- Fills the gap between a bearing block and the brake calliper that is screwed to it, at two joints of an arm. One design should suit both.
- Datum: the joint's axis, and the middle of the brake disc for heights.
- The blocks' flat faces stand 60 mm from the axis. One begins 37 mm up, the other 16 mm; both go beyond 140 mm.
- Under the higher block lies a 5 mm cover plate, its top at height 37 mm. It reaches 75 mm from the axis.
- The calliper's back stands 83 mm from the axis, is 90 mm wide and spans heights 18 to 82 mm.
- Two M8 screws pass from calliper to block at height 52 mm, 29 mm either side of the middle.
- Braking drags the calliper sideways with 1.3 kN, 165 mm from the axis.
- 80 a year.

The gap is 23 mm, and the sideways drag tries to turn the calliper on its seat: 1.3 kN × 105 mm = 140 Nm at the block's face. Two loose sleeves round the screws would give it only a narrow footing, so the packer is a solid block over the full 90 mm width.

It runs from height 38 to 82 mm. The lower edge stays 1 mm inside the higher of the two bearing blocks, and so 1 mm clear of the cover plate under it, and the upper edge is level with the calliper, so one piece fits both joints.

Aluminium 6061-T6 is enough. With roughly 15 kN in each screw, the pressure is 30,000 / 3,800 = 8 MPa. The piece is sawn from 25 mm flat bar, as 23 mm is not a stock thickness. Its two bearing faces are milled flat and parallel, to 23 mm, and it is drilled in a jig with two 9 mm holes. Nothing else needs machining.

The part in CadQuery (millimetres):

```python
"""Brake packer."""

import cadquery as cq

CALLIPER_IN = 83
CALLIPER_W = 90
CALLIPER_TOP = 82
CALLIPER_SCREWS = [(y, 52) for y in (29, -29)]
HEAD_IN = 60
ELBOW_BLOCK = dict(back=60, wide=2 * HEAD_IN, low=37, top=222, seats=(57, 182))  # heights from the disc's middle
BLOCK_FRONT = 60
CLEARANCE = {4: 4.5, 5: 5.5, 6: 6.6, 8: 9, 10: 11, 12: 13.5, 16: 17.5}

low = ELBOW_BLOCK["low"] + 1

result = (
    cq.Workplane("XY", origin=(BLOCK_FRONT, 0, low))
    .box(CALLIPER_IN - BLOCK_FRONT, CALLIPER_W, CALLIPER_TOP - low, centered=(False, True, False))
    .cut(
        cq.Workplane("YZ", origin=(BLOCK_FRONT, 0, 0))
        .pushPoints(CALLIPER_SCREWS)
        .circle(CLEARANCE[8] / 2)
        .extrude(CALLIPER_IN - BLOCK_FRONT)
    )
)
```
